The middle joint of a prosthetic finger needs an axle that a clinic can remove with a screwdriver. Measured from the finger's middle plane:
- The fork's cheeks run from 4.2 to 7 mm on each side, with reamed 3 mm holes. Each outer face has a recess, 3.9 mm across and 0.8 mm deep.
- Between them swings a bone with two bronze bushes of 3.03 mm bore, which press on the axle from 1.3 to 4.1 mm each side. It swings through 100°.
- An M1.6 × 0.35 screw closes the joint from the far side. Nothing may stand out of the recesses.
- The axle must not turn in the fork.
- Worst load 180 N across it, with the fingertip pushed back.
- Sweat and dust reach it. 400 a year.

Bronze running on it asks for a hard, smooth surface, and sweat for a stainless one, so it is 420 steel, turned, hardened and ground.

The shank is 2.98 mm and 12.4 mm long, from one recess floor to the other. All of it slides through cheeks and bushes. A drop of medium thread locker holds it in the first cheek and stops the axle from turning. The drop goes on the last 1.3 mm under the head, when the rest of the shank is already in. The cheek holds the shank over 2 mm, so 0.7 mm stays dry and the locker is kept off the bushes.

A pressed neck in its place fails the clinic. A press of 0.02 mm in an aluminium cheek makes about 280 MPa on 10 mm², so at a friction of 0.15 the axle takes some 400 N to push out, more than a hand gives through a screwdriver. At 5 MPa on the same 10 mm² the locker holds about 75 N mm, and the bushes drag with 180 × 0.15 × 1.5 = 40 N mm. A screwdriver in the head's slot breaks it loose, and the axle then pushes out by hand.

Half the load acts about 2.5 mm from the middle of each cheek's support: 90 × 2.5 = 225 N mm. The M1.6 thread, 5 mm deep, hollows the shank there, and it still sees only about 95 MPa.

The head is 3.8 × 0.8 mm, flush in its recess, with a slot 0.5 mm wide and 0.4 mm deep to hold it while the screw is turned.

CAD program (CadQuery, mm):

```python
"""Middle pivot."""

import cadquery as cq

PIVOT_D = 3
HEAD_HEIGHT = 0.8
SCREW_HEAD_D = 3.8
SLOT_WIDTH, SLOT_DEPTH = 0.5, 0.4
SMALL_THREAD = 1.6
SMALL_PITCH = 0.35
SLEEVE_THREAD = 5
PIVOT_PLAY = 0.02                      # the shank slides through both cheeks
LEAD_IN = 0.3
MIDDLE_WIDTH = 14


def spin(outline):
    """A solid of revolution about z from corners (diameter, z)."""
    return cq.Workplane("XZ").polyline([(d / 2, z) for d, z in outline]).close().revolve(360, (0, 0), (0, 1))


def sleeve_length(width):
    return width - 2 * HEAD_HEIGHT


def pivot_blank(width, head_d, stock=0.0):
    """A headed pivot, tapped for its screw; the head bears at z = 0, and thread locker on the 1.3 mm under it holds the shank in the first cheek."""
    d = PIVOT_D + (stock or -PIVOT_PLAY)
    end, core = -sleeve_length(width), SMALL_THREAD - SMALL_PITCH
    return spin([(0, HEAD_HEIGHT), (head_d - 0.3, HEAD_HEIGHT), (head_d, HEAD_HEIGHT - 0.15), (head_d, 0), (d, 0), (d, end + LEAD_IN), (d - 2 * LEAD_IN, end),
                 (SMALL_THREAD, end), (SMALL_THREAD, end + SLEEVE_THREAD), (core, end + SLEEVE_THREAD), (core, end + SLEEVE_THREAD + 1.1), (0, end + SLEEVE_THREAD + 1.5)])


slot = cq.Workplane("XY", origin=(0, 0, HEAD_HEIGHT)).box(SCREW_HEAD_D + 1, SLOT_WIDTH, 2 * SLOT_DEPTH)
pivot = pivot_blank(MIDDLE_WIDTH, SCREW_HEAD_D).cut(slot)

result = pivot
```
